The switch, fuse bases and snap mechanism of an indoor busway plug are built on this pan, then lowered into the box. Positions are from the box's centre, y toward the handle. The top face lies 23.5 above the box's floor, where studs stand 13.5 high. The box is 437 wide inside; a flange at y 237.5, whose clinch nuts at x ±211 stand in to y 235.5 above the pan, and an earth lug at y −88 limit the length. Floor holes: x ±204, y −55 and 205. M5 screws from above: x −60.5 and 145.5, y 90 and 222; x −50 and 156, y −65 and −19; x −205, y −15, 45, 95 and 145. M6 bolts from below: x −114, y −21 and 145. Four 200 A AC conductors pass in sleeves 29 x 42 at x ±31 and ±93, y 191. A 3 mm lever passes at x −74, y 118 to 142, and a 5 mm fork at x −175, y 114 to 173. The drive pushes with 15.9 N m / 0.065 m = 245 N. 1,200 yearly.

Nearly everything bolts to one flat face, so the pan is a single sheet of 2 mm DC01 steel, laser cut with all its holes and bent. It is powder coated after its bearing brackets are welded on.

The sides turn down and then in, as feet 21 mm wide that are screwed from behind the box. At 433 mm wide, the pan has 2 mm on each side as it is lowered. The ends turn down too and stiffen the face, but stop 1 mm above the floor, so only the feet seat.

All four conductors share one window, 218 x 45 mm. Steel closed round a single phase would be heated by its alternating field; round all four, the currents cancel. The window leaves 1.5 mm round the sleeves.

Slots of 6 x 38 and 11 x 76 mm let the lever and the fork through. A thread cut in 2 mm sheet would have only 2.5 turns of M5, so the sixteen screw points are 6.4 mm holes for clinch nuts.

The part in FreeCAD (millimetres):

```python
"""Pan, with z = 0 on its top face. It stands on two inturned feet, clear of the box's sides."""

from math import cos, tan

import FreeCAD as App
import Part
from FreeCAD import Vector

SHEET = 1.5
PAN_T = 2
HEAVY = 5
CLINCH = 6.4
M6_CLEAR = 6.6
BACK = 50  # height of the box's back above the feet of the rails under it
PITCH = 62
NEUTRAL_X, *POLES = [(i - 1.5) * PITCH for i in range(4)]
PAN, PAN_W, PAN_FRONT, PAN_REAR = BACK + 25, 433, -84, 235
PAN_SCREWS = [(x, y) for x in (-204, 204) for y in (-55, 205)]
AXIS_Y = 120
STAB_Y = AXIS_Y + 71
SLEEVE_W = 29
SLEEVE_L = 42
STUD_X = 22
BARRIER_X = 42.5
FUSE_HOLES = 111
LINE_STUD_Y = 90
LOAD_STUD_Y = LINE_STUD_Y - FUSE_HOLES
LOAD_Y = -42
LINE_X = POLES[1] + BARRIER_X - PITCH / 2
LINE_SCREWS = [(LINE_X + x, y) for x in (-103, 103) for y in (90, 222)]
LOAD_SCREWS = [(POLES[1] + STUD_X + x, LOAD_Y + y) for x in (-103, 103) for y in (-23, 23)]
POSTS_Y = (LOAD_STUD_Y, 145)
LINK_X = NEUTRAL_X - 21
PLAY = 0.3
MECH_X = -188
ARM_T = 10
MECH_SCREWS = [(-17, y) for y in (-135, -75, -25, 25)]
PAN_NUTS = LINE_SCREWS + LOAD_SCREWS + [(MECH_X + x, AXIS_Y + y) for x, y in MECH_SCREWS]
SNAP_X = MECH_X + ARM_T + 2 * PLAY
PROBE_X = -74
PROBE_Y = AXIS_Y + 3


def bent(path, t, width):
    """A strip bent along a centre line, extruded by the vector width across it; inside radius t."""
    r = 1.5 * t
    ways = [(b - a).normalize() for a, b in zip(path, path[1:])]
    normals = [width.cross(way).normalize() for way in ways]
    outlines, starts, ends = [], [], []
    for side in (-t / 2, t / 2):
        edges = []
        at = path[0] + normals[0] * side
        starts.append(at)
        for i, corner in enumerate(path[1:-1]):
            before, after = ways[i], ways[i + 1]
            half = before.getAngle(after) / 2
            setback = r * tan(half)
            inward = (after - before).normalize()
            first = corner - before * setback + normals[i] * side
            middle = corner + inward * (r / cos(half) - r) + (normals[i] + normals[i + 1]).normalize() * side
            last = corner + after * setback + normals[i + 1] * side
            edges.append(Part.LineSegment(at, first).toShape())
            edges.append(Part.Arc(first, middle, last).toShape())
            at = last
        end = path[-1] + normals[-1] * side
        edges.append(Part.LineSegment(at, end).toShape())
        ends.append(end)
        outlines.append(edges)
    near, far = outlines
    start_cap = Part.LineSegment(*starts).toShape()
    end_cap = Part.LineSegment(*ends).toShape()
    return Part.Face(Part.Wire(near + [end_cap] + far[::-1] + [start_cap])).extrude(width)


def window(x, y, width, length, r):
    """A cutter through the top, centred on x, y, with rounded corners."""
    box = Part.makeBox(width, length, PAN_T, Vector(x - width / 2, y - length / 2, -PAN_T))
    return box.makeFillet(r, [e for e in box.Edges if e.BoundBox.ZLength > PAN_T / 2])


def probe_slot():
    return window(PROBE_X, PROBE_Y + 8, 6, 38, 1)


m, low = PAN_T / 2, BACK + SHEET + PAN_T / 2 - PAN
x, front, rear, short = PAN_W / 2 - m, PAN_FRONT + m, PAN_REAR - m, 4 * m

sides = [(20 - x, low), (-x, low), (-x, -m), (x, -m), (x, low), (x - 20, low)]
ends = [(front, low), (front, -m), (rear, -m), (rear, low)]
pan = bent([Vector(px, front + short, pz) for px, pz in sides], PAN_T, Vector(0, rear - front - 2 * short, 0))
pan = pan.fuse(bent([Vector(short - x, py, pz) for py, pz in ends], PAN_T, Vector(2 * (x - short), 0, 0)))
pan = pan.removeSplitter()

cutters = [
    window(0, STAB_Y, 3 * PITCH + SLEEVE_W + 3, SLEEVE_L + 3, 4),  # one window, so that no steel closes round a single phase
    probe_slot(),
    window(SNAP_X + HEAVY / 2, AXIS_Y + 22, 11, 76, 2),  # the fork dips through at ON
]
cutters += [Part.makeCylinder(CLINCH / 2, PAN_T, Vector(px, py, -PAN_T)) for px, py in PAN_NUTS]
cutters += [Part.makeCylinder(M6_CLEAR / 2, PAN_T, Vector(LINK_X, py, -PAN_T)) for py in POSTS_Y]
cutters += [Part.makeCylinder(CLINCH / 2, PAN_T, Vector(px, py, low - m)) for px, py in PAN_SCREWS]
pan = pan.cut(cutters)

result = pan
Part.show(result)
```
